- The mouth of a 10 litre pesticide tank, filled from cans through at least 75 mm.
- The tank is blown HDPE, 3 mm thick, with a routed opening of 104.1 mm. The skin there slopes by 7°.
- Datum: the neck's end, which is level and 35 mm above the skin on the axis.
- Cap: right-hand thread for 106 mm, 4 pitch. Its skirt is 112 across and reaches 23.3 below the datum when tight.
- The cap squeezes a flat gasket, 93 inside and 105.9 outside, on the neck's end.
- A strainer hangs inside the gasket by a rim 92 across. Its body is 85.2 at the top.
- The joint with the tank must be leak-tight for life.
- Volume: 5,000 a year.

Blow moulding can't give a sealing face or a clean thread of this size, so the neck is injection moulded. I use HDPE, the tank's own plastic, because the joint is to be a weld.

The end carries a lip 3 thick, bored to 86. Its face is wide enough for the strainer's rim and the gasket side by side, and 86 beats the 75 asked. Below the lip the bore opens to 98 and more, so the wall stays near 3 and the core draws downward.

The thread is 106 over the crests and 1.1 deep. About two turns start 2.5 below the end, which makes the cap quick to open.

At the foot, a flange that stands out 5 all round lies on the skin at the same 7°, so the end comes out level. A 103.8 spigot below it fills the opening and ends flush inside, where it traps no liquid. On the high side the flange still clears the cap's skirt by over 2 mm.

The part in CadQuery (millimetres):

```python
"""Filler neck."""

import math
import cadquery as cq

TANK_WALL = 3
TANK_TOP = 374
FALL_Y, FALL = 135, 7  # from this y on the tank's top falls away, by so many degrees
FILLER_Y, FILLER_D, FILLER_TOP, FILLER_BORE = 208, 106, 400, 86
NECK_FLANGE = 5
NECK_PITCH, NECK_CREST, NECK_DEEP, NECK_FLANK, NECK_THREAD = 4, 1.2, 1.1, 35, (2.5, 12)  # two turns, so far from the neck's end


def tan(degrees):
    return math.tan(math.radians(degrees))


def turned(points):
    """A body turned about z from (radius, z) points."""
    return cq.Workplane("XZ").polyline(points).close().revolve(360, (0, 0), (0, 1))


def helix_cut(r_tip, r_wide, tip, pitch, flank):
    """One turn of a right-handed thread groove about z: tip wide at r_tip, opening toward r_wide."""
    wide = tip + 2 * abs(r_wide - r_tip) * tan(flank)
    return (
        cq.Workplane("XZ")
        .polyline([(r_tip, -tip / 2), (r_wide, -wide / 2), (r_wide, wide / 2), (r_tip, tip / 2)])
        .close()
        .sweep(cq.Wire.makeHelix(pitch, pitch, r_tip), isFrenet=True)
    )


def neck_core(d, bore, end):
    """The room in a neck, up to the lip that carries the gasket."""
    r = d / 2 - NECK_DEEP - TANK_WALL
    r_end = r + tan(0.6) * (-TANK_WALL - end)
    return turned([(0, 0), (bore / 2, 0), (bore / 2, -TANK_WALL), (r, -TANK_WALL), (r_end, end), (0, end)])


# the tank's sloping top, seen from the neck: z out of the neck, from its end
foot_z = TANK_TOP - (FILLER_Y - FALL_Y) * tan(FALL) - FILLER_TOP
foot = cq.Plane(origin=(0, 0, foot_z), xDir=(0, -1, 0), normal=(tan(FALL), 0, 1))

d = FILLER_D
bore = FILLER_BORE
end = foot_z - 12

(near, far), crest, root = NECK_THREAD, d / 2, d / 2 - NECK_DEEP
ramp, rim = NECK_DEEP * tan(NECK_FLANK), root + NECK_FLANGE

neck = turned([
    (0, 0), (root - 0.5, 0), (root, -0.5), (root, -near), (crest, -near - ramp),
    (crest, ramp - far), (root, -far), (root, end), (0, end),
]).rotate((0, 0, 0), (0, 0, 1), 37)

groove = helix_cut(
    root + 0.05,
    crest + 0.3,
    NECK_PITCH - NECK_CREST - 2 * (NECK_DEEP - 0.05) * tan(NECK_FLANK),
    NECK_PITCH,
    NECK_FLANK,
)
for k in range(4):
    neck = neck.cut(groove.translate((0, 0, (k - 4) * NECK_PITCH)))

below = cq.Workplane(foot).workplane(offset=-TANK_WALL).rect(3 * d, 3 * d).extrude(-50)
flange = turned([(0, 0), (rim, 0), (rim, 2), (root - 2, 3.5), (0, 3.5)]).val().moved(cq.Location(foot))

neck = neck.cut(below).union(cq.Workplane(obj=flange)).cut(neck_core(d, bore, end))

result = neck
```
